If its drive overruns, a car-lifting arm must hit something solid at either end of its 90° swing. That is this part's whole job.

It stands between two flat steel faces, 40 mm apart, one below and one above the arm. An M8 screw runs through both faces on one axis, 46 mm across and 70 mm along from the arm's pivot, so at a radius of 84 mm. Fully open, the arm just clears a 24 mm circle round that axis; folded, it stays 16 mm from the axis. The lower face has a 14.5 mm counterbore, 9 mm deep, round the screw.

The drive can push each arm of a pair with 2.1 kN·m. The open arm's contact force has a lever of only 47.5 mm about the pivot, which makes 44 kN sideways at mid-height. Hits are rare. Road water and salt reach it. Quantity: 400 a year.

The faces fix the length between the shoulders at 40 mm, and the arm's clearance caps the diameter at 24 mm. I take 22 mm, which leaves about 1 mm before the open arm touches and 5 mm before the folded one does, and a 9 mm bore for the M8 screw. The shoulders still bear on a ring outside the 14.5 mm counterbore.

Treated as a beam that is merely supported at the middle of its two end spigots, 48 mm apart, it sees 44,000 × 48 / 4 = 528 N·m. The hollow section has a modulus of 1,016 mm³, so the stress is 520 MPa. That is too much for plain mild steel, but toughened 42CrMo4, bought ready treated, stands it.

A round post needs no orientation. The screw and its clamping alone wouldn't keep the ends from sliding. Tightened to about 30 kN, the screw gives some 4.5 kN of friction at each end, against 22 kN from the arm, and the rest would bend it where it crosses the counterbore. So the post has a 14 mm spigot, 8 mm long, at each end beyond its 40 mm. In a 14.5 mm counterbore it has 0.25 mm all round. That lets the post go in when the two faces are up to 0.5 mm out of line, and is half the screw's room in the bore, so that the spigot bears first.

Even without friction, 22 kN shears the spigot's 90 mm² at 244 MPa, and bends its root with 22,000 × 4 = 88 N·m, which is 394 MPa. Together that is about 580 MPa, below the steel's yield.

I ask the designer of the upper face's piece for a counterbore like the lower one, 14.5 mm wide and 9 mm deep from below, on the screw's axis. It leaves 6 mm of steel under the screw's head, which sees about 120 MPa in shear. Without this counterbore the post doesn't fit.

If one arm of a pair hits alone, its post takes up to twice this load. That makes 1,039 MPa in the post and about 1,160 MPa at the spigots' roots, above the steel's yield of about 750 MPa, so the post may stay bent and a spigot may crack. So it must be checked after a hard hit, and changed if it is bent or cracked. For that the upper face's piece has to come off first. The post is turned from bar, bored through, chamfered 0.5 mm at its shoulders and at the ends of its spigots, and zinc-plated.

The part in build123d (millimetres):

```python
"""Stop post."""

from functools import cache
from build123d import *

LEAD_IN = 0.5
ARM_T = 36
HOUSING_GAP = 2
STOP_POST_D = 22
STOP_POST_SPIGOT = (14, 8)  # diameter and length, at each end
CLEARANCE = {3: 3.4, 4: 4.5, 5: 5.5, 6: 6.6, 8: 9, 10: 11}
ON_BASE = (Align.CENTER, Align.CENTER, Align.MIN)
STOP_POST_LENGTH = ARM_T + 2 * HOUSING_GAP


@cache
def make_stop_post():
    """Its lower shoulder is z = 0. The spigots stand in counterbores, and keep the arm's push off the screw."""
    d, length = STOP_POST_SPIGOT
    with BuildPart() as post:
        with Locations((0, 0, -length)):
            Cylinder(d / 2, STOP_POST_LENGTH + 2 * length, align=ON_BASE)
        chamfer(post.edges().filter_by(GeomType.CIRCLE), LEAD_IN)
        Cylinder(STOP_POST_D / 2, STOP_POST_LENGTH, align=ON_BASE)
        chamfer([e for e in post.edges().filter_by(GeomType.CIRCLE) if e.radius > d / 2 + LEAD_IN], LEAD_IN)
        Hole(CLEARANCE[8] / 2)
    return post.part


result = make_stop_post()
```
